Each leg of a motion platform stands on a hardened steel ball of 49.94 mm, which turns slowly in a greased socket. This part is the socket's lower seat. It takes up to 2.5 kN of push, and a fitter must be able to take up wear.

Measure from the ball's centre, down the socket's axis. The upper seat is a ring of 62 mm outside that ends at 0. A steel shim, 50 × 62 × 1 mm, lies against it. The aluminium socket body has a 62 mm bore to 10 mm, then an M64 × 1.5 thread from 14 to 29 mm, open below. The deck leaves 37 mm of depth at the thread.

Eight in each platform, 240 a year.

Wear is taken up by fitting a thinner shim, so this seat has to move along the axis and stay central. It screws up from below on M64 × 1.5. Above the thread, a plain pilot of 61.96 mm centres it in the bore.

It is phosphor bronze, which runs well against hardened steel. Seat, pilot and thread are turned in one chucking, so they share an axis. The seat is cut to 50 mm and gives the ball 0.06 mm of play. Over the seat's projected area the push is 2500 / (π × (25² − 10²)) = 1.5 MPa.

A 20 mm hole through the bottom holds grease under the ball, and 4 mm of bronze remains beside it. The part ends at 27 mm, inside the socket's thread. Two 5 mm holes on a 46 mm circle take a pin spanner.

The model, in CadQuery:

```python
"""Lower race. Screwed up against the shim and the upper race with a pin spanner. Its hole is packed with MoS2 grease; the ball's open top takes more, and carries it in"""

import math
import cadquery as cq

SLIP = 0.04  # pilots and bonded seats
LEAD_IN = 0.5
BALL_D = 50
RACE_D = 62
RACE_SHIM = (BALL_D, RACE_D - 0.1, 1)  # DIN 988; a thinner one takes up wear
RACE_THREAD, RACE_THREAD_FROM, RACE_BOTTOM, RACE_HOLE, RACE_PIN_PCD = 64, -14, -27, 20, 46


def on_ball(z, d=BALL_D):
    return math.sqrt(d * d / 4 - z * z)


RACE_SPLIT = -RACE_SHIM[2]
RACE_PINS, RACE_PIN = [(RACE_PIN_PCD / 2, 0), (-RACE_PIN_PCD / 2, 0)], (5, 5)
PILOT_R = (RACE_D - SLIP) / 2
BALL_45 = BALL_D / 2 * math.sqrt(0.5)

race = (
    cq.Workplane("XZ")
    .moveTo(on_ball(RACE_SPLIT), RACE_SPLIT)
    .lineTo(PILOT_R - LEAD_IN, RACE_SPLIT)
    .lineTo(PILOT_R, RACE_SPLIT - LEAD_IN)
    .lineTo(PILOT_R, RACE_THREAD_FROM)
    .lineTo(RACE_THREAD / 2, RACE_THREAD_FROM - 1)
    .lineTo(RACE_THREAD / 2, RACE_BOTTOM + 1)
    .lineTo(RACE_THREAD / 2 - 1, RACE_BOTTOM)
    .lineTo(RACE_HOLE / 2, RACE_BOTTOM)
    .lineTo(RACE_HOLE / 2, -on_ball(RACE_HOLE / 2))
    .threePointArc((BALL_45, -BALL_45), (on_ball(RACE_SPLIT), RACE_SPLIT))
    .close()
    .revolve(360, (0, 0), (0, 1))
)

pins = (
    cq.Workplane("XY", origin=(0, 0, RACE_BOTTOM))
    .pushPoints(RACE_PINS)
    .circle(RACE_PIN[0] / 2)
    .extrude(RACE_PIN[1])
)

result = race.cut(pins)
```
